- The moving half of a wire clamp: a screw draws it up, and it presses a wire of up to 4 mm² against a fixed bar.
- Datum: the bar's underside, which is the contact face.
- Bar: 3.4 wide and 1.2 mm thick, passing level through this part.
- Screw: M3 x 8, upright and central, its tip on top of the bar and its head 8 mm above that. It is tightened to 0.5 N m, about 1,200 N.
- Wire throat: 4 mm wide, its floor 4.2 mm below the datum. Open, the clamp must clear it; shut, no wire may slip underneath.
- Pocket: 6.4 x 6.5 mm in plan, floor 8.6 mm below the datum. It keeps this part from turning.
- Indoor air; 36,000 a year.

The force decides the form. A cage folded from 1 mm strip would have a 1 mm floor, and 1,200 N over a 5 mm span gives about 750 MPa there. So I cut it from solid: 6 mm square free-cutting steel, sawn to 12.8 mm, drilled and broached, then zinc-plated. The bar stock's own 6 mm fits the pocket and needs no machining outside.

The window is 4 mm wide, as the throat, and 5.4 mm high: 4.2 mm for the wire plus 1.2 for the bar. Its 1 mm sides carry 1,200 / 12 = 100 MPa.

The floor is 4.2 mm thick, equal to the travel. When the cage is up, the floor fills the throat, and a wire cannot pass beneath.

The roof is 3.2 mm thick. Raised by 4.2 mm it stands 7.4 mm above the bar, still 0.6 below the screw's head. A countersink clears the thread's run-out there and leaves 2.7 mm of M3 thread.

The part in OpenSCAD (millimetres):

```openscad
// Cage. In one piece from square bar; the M3 thread runs through its roof.
// Drawn open. z = 0 is the middle of the bar's thickness, so the datum, the bar's underside, is at z = -0.6.

$fn = 96;
eps = 0.01;

THROAT_W = 4;
THROAT_H = [-4.8, -0.4];
BAR_T = 1.2;
CAGE_W = 6;
CAGE_ROOF_T = 3.2;
WINDOW_R = 0.25;
COUNTERSINK_D = 4;  // the countersink clears the thread's run-out under the head
CAGE_WINDOW = [THROAT_H[0], BAR_T / 2];
CAGE_TRAVEL = -BAR_T / 2 - THROAT_H[0];
CAGE_BOTTOM = CAGE_WINDOW[0] - CAGE_TRAVEL;  // raised, its floor shuts the throat
CAGE_TOP = CAGE_WINDOW[1] + CAGE_ROOF_T;
SCREW_D = 3;

module profile() {
    difference() {
        translate([-CAGE_W / 2, CAGE_BOTTOM])
            square([CAGE_W, CAGE_TOP - CAGE_BOTTOM]);
        offset(r = WINDOW_R) offset(delta = -WINDOW_R)
            translate([-THROAT_W / 2, CAGE_WINDOW[0]])
                square([THROAT_W, CAGE_WINDOW[1] - CAGE_WINDOW[0]]);
    }
}

module screw_hole() {
    cylinder(h = CAGE_TOP + eps, d = SCREW_D);
    // 90 degree countersink
    translate([0, 0, CAGE_TOP - COUNTERSINK_D / 2])
        cylinder(h = COUNTERSINK_D / 2 + eps, r1 = 0, r2 = COUNTERSINK_D / 2 + eps);
}

module cage() {
    difference() {
        rotate([90, 0, 0])
            linear_extrude(height = CAGE_W, center = true)
                profile();
        screw_hole();
    }
}

cage();
```
